A pool robot looks for walls with an infrared sensor in each bow. This part houses the right one and its circuit board. Right is as seen from ahead: x runs right from the centre line, y aft from amidships, z up (mm).

It must:
- drop from above into a notch in the hull's top, x 136.7 to 186.3, closing by 1° a side down to z 123.7, inner lower corner R14.3, open ahead and ending aft at y -206.7;
- be held on the hull's ledge, z 157, by 2.9 mm screws at (154, -197) and (178, -199);
- stay below the deck, z 163, and below z 157 inboard of x 142, where a basket slides over it;
- seat an oval bezel, 33 x 16 with a 1.5 mm rim and a 29.7 x 12.7 spigot, at x 161, z 140, flush with the front at y -234; its two 11.6 mm tubes stand on the board, round emitter and receiver;
- seat a 6 mm lamp lens, 1.5 thick with a 4.4 pipe that stands on the board, at x 161, z 153.5;
- hold a board 42 x 25 x 1.6, lower corners cut by 7, back face y -221, middle x 161, z 143.5;
- let out a 3 mm lead at z 149;
- be filled with resin; 20,000 a year.

The resin decides the form: a cup with an open top, into which the board slides and the resin is poured. PBT with 30 % glass takes up little water and holds its shape, so windows and board stay in line. It is injection moulded with 2.5 mm walls.

The board drops between ribs at both ends, with about 0.35 mm of play on each face at the top, and stands on two low saddles that set its height. Sideways the cup leaves it 1 mm, nearly all at its outer end, so it must be pushed against the inner wall before the bezel goes in. The play between the ribs also lets it stand 0.2 mm off the bezel's tubes and 0.3 mm off the lens's pipe, where resin would creep in and blind the sensor: a bead of adhesive must bond their ends to the board before the resin is poured, black on the tubes, so that no light passes from emitter to receiver inside the sensor, and clear on the pipe. The bezel's seat is 33.2 x 16.2 and 1.5 deep from y -234, round a 30 x 13 opening, so its rim has a ledge to be bonded to; the lens has a smaller seat of the same kind. A slide forms both. The front leans back by 0.6° for the mould, and in it alone the bezel would stand 0.15 mm proud at its top and 0.3 mm at its bottom. So the bezel's seat lies in an upright oval pad, 37 x 20 with its face at y -234, and the bezel is flush with that. The same slide forms the pad.

Of the cup, only the front wall rises above z 157, as a brow under the deck, and it too is cut down inboard of x 142 for the basket. Two ears lie on the ledge and take the screws. The lead leaves by a notch 4 mm wide in the back wall. Once potted there, it can't pull on the board. But the notch is open up to the cup's rim, and the resin would run out of it down to z 147 and leave the board's top 9 mm bare. Until the resin has set, a silicone pad 10 mm wide, with a slit for the lead, must close the notch from behind, from z 145 to 157.

The part in CadQuery (millimetres):

```python
"""Right sensor housing."""

import math
import cadquery as cq

WALL = 2.5
DRAFT = 1  # degrees on walls
RIB_DRAFT = 0.6  # degrees on ribs, bosses and bores, and on the cup's front and back
GAP = 0.3  # between mouldings that do not touch
LEDGE_Z = 157  # the hull's ledge
RIM_Z = 163
EYE_X, EYE_Y, EYE_Z, EYE = 161, -234, 140, (33, 16)
LAMP_Z, LAMP_D = 153.5, 6
SENSOR_X, SENSOR_Z, SENSOR_R, SENSOR_L = (137, 186), 124, 14, 27
CLEAR_D = 3.3
HEAD_ROOM = 8
SENSOR_SCREWS = [(154, -197), (178, -199)]
SENSOR_BOARD, SENSOR_BOARD_Y, SENSOR_BOARD_Z = (42, 25, 7), -221, 143.5  # width, height, corner; its back and middle
SENSOR_LEAD_Z, BROW_X = 149, 142
REBATE, REBATE_LAP = 1.5, 1.5  # seats of bezel and lens
EYE_PAD = (37, 20)  # the upright pad round the bezel's seat
PIPE_D = 4.4
BOARD_T = 1.6


def lean(height, degrees=DRAFT):
    return abs(height) * math.tan(math.radians(degrees))


def rib(x0, x1, y0, y1, root, tip, draft=RIB_DRAFT):
    """A rib or pad along z with these sizes at its tip."""
    width, depth, more = abs(x1 - x0), abs(y1 - y0), 2 * lean(tip - root, draft)
    return (
        cq.Workplane("XY", origin=((x0 + x1) / 2, (y0 + y1) / 2, root))
        .rect(width + more, depth + more)
        .workplane(offset=tip - root)
        .rect(width, depth)
        .loft(ruled=True)
    )


def sensor_section(grow=0.0):
    """A sensor housing seen from the bow: its sides have draft, its lower inner corner is round."""
    (x0, x1), top = SENSOR_X, RIM_Z + 1
    side = lean(top - SENSOR_Z)
    return (
        cq.Workplane("XZ", origin=(0, EYE_Y - 5, 0))
        .polyline([(x0 - grow, top), (x0 + side - grow, SENSOR_Z - grow), (x1 - side + grow, SENSOR_Z - grow), (x1 + grow, top)])
        .close()
        .extrude(-(SENSOR_L + 10))
        .edges("|Y").edges("<Z").edges("<X")
        .fillet(SENSOR_R + grow)
    )


def sensor_body(inset=0.0):
    side, top = lean(RIM_Z - SENSOR_Z, RIB_DRAFT), RIM_Z - 0.5 + inset
    front, back = EYE_Y + inset, EYE_Y + SENSOR_L - inset
    ends = (
        cq.Workplane("YZ", origin=(100, 0, 0))
        .polyline([(front, top), (front + side, SENSOR_Z - 1), (back - side, SENSOR_Z - 1), (back, top)])
        .close()
        .extrude(120)
    )
    return sensor_section(-inset).intersect(ends)


(x0, x1), back, foot = SENSOR_X, EYE_Y + SENSOR_L, SENSOR_BOARD_Z - SENSOR_BOARD[1] / 2

# The front leans back, but this pad is upright, so that the bezel lies flush; the slide forms it too.
pad = cq.Workplane("XZ", origin=(EYE_X, EYE_Y, EYE_Z)).slot2D(*EYE_PAD).extrude(-1)
housing = sensor_body().union(pad).cut(sensor_body(WALL))

# Behind the housing's brow, and beside it, where the basket's rim slides over the housing.
housing = housing.cut(rib(x0 - 4, x1 + 4, EYE_Y + WALL - 0.1, back + 1, RIM_Z, LEDGE_Z, DRAFT))
housing = housing.cut(rib(x0 - 4, BROW_X, EYE_Y - 1, EYE_Y + WALL + 1, RIM_Z, LEDGE_Z, DRAFT))

grooves = [
    rib(x, x + way * 4.5, y, y + 1.2, SENSOR_Z, LEDGE_Z - 2)
    for x, way in ((x0, 1), (x1, -1))
    for y in (SENSOR_BOARD_Y + 0.35, SENSOR_BOARD_Y - BOARD_T - 1.55)
]
saddles = [rib(x - 0.7, x + 0.7, SENSOR_BOARD_Y - 5, SENSOR_BOARD_Y + 3, SENSOR_Z, foot) for x in (EYE_X - 8, EYE_X + 8)]
inside = sensor_body(1)
for piece in grooves + saddles:
    housing = housing.union(piece.intersect(inside))

# ears that lie on the hull's ledge
for x, y in SENSOR_SCREWS:
    y0, y1 = back - WALL + GAP, y + HEAD_ROOM / 2
    outline = cq.Sketch().rect(HEAD_ROOM, y1 - y0).vertices().fillet(1)
    ear = cq.Workplane("XY", origin=(x, (y0 + y1) / 2, LEDGE_Z)).placeSketch(outline).extrude(WALL, taper=DRAFT)
    housing = housing.union(ear)
housing = housing.cut(
    cq.Workplane("XY", origin=(0, 0, LEDGE_Z)).pushPoints(SENSOR_SCREWS).circle(CLEAR_D / 2).extrude(WALL + 1)
)

# Seats and openings of bezel and lens, which a slide forms.
lamp_lap = (LAMP_D - PIPE_D - 0.4) / 2
for eye_less, lamp_less, depth in ((-0.2, -0.2, REBATE), (2 * REBATE_LAP, 2 * lamp_lap, WALL + 1)):
    eye = cq.Workplane("XZ", origin=(EYE_X, EYE_Y - 1, EYE_Z)).slot2D(EYE[0] - eye_less, EYE[1] - eye_less).extrude(-(1 + depth))
    lamp = cq.Workplane("XZ", origin=(EYE_X, EYE_Y - 1, LAMP_Z)).circle((LAMP_D - lamp_less) / 2).extrude(-(1 + depth))
    housing = housing.cut(eye).cut(lamp)

# The lead is potted in it, which takes any pull off the board.
notch = rib(EYE_X - 2.05, EYE_X + 2.05, back - WALL - 1, back + 1, LEDGE_Z + 1, SENSOR_LEAD_Z, 3)
lead = cq.Workplane("XZ", origin=(EYE_X, back - WALL - 1, SENSOR_LEAD_Z + 0.2)).circle(2).extrude(-(WALL + 2))
housing = housing.cut(notch.union(lead))

result = housing
```
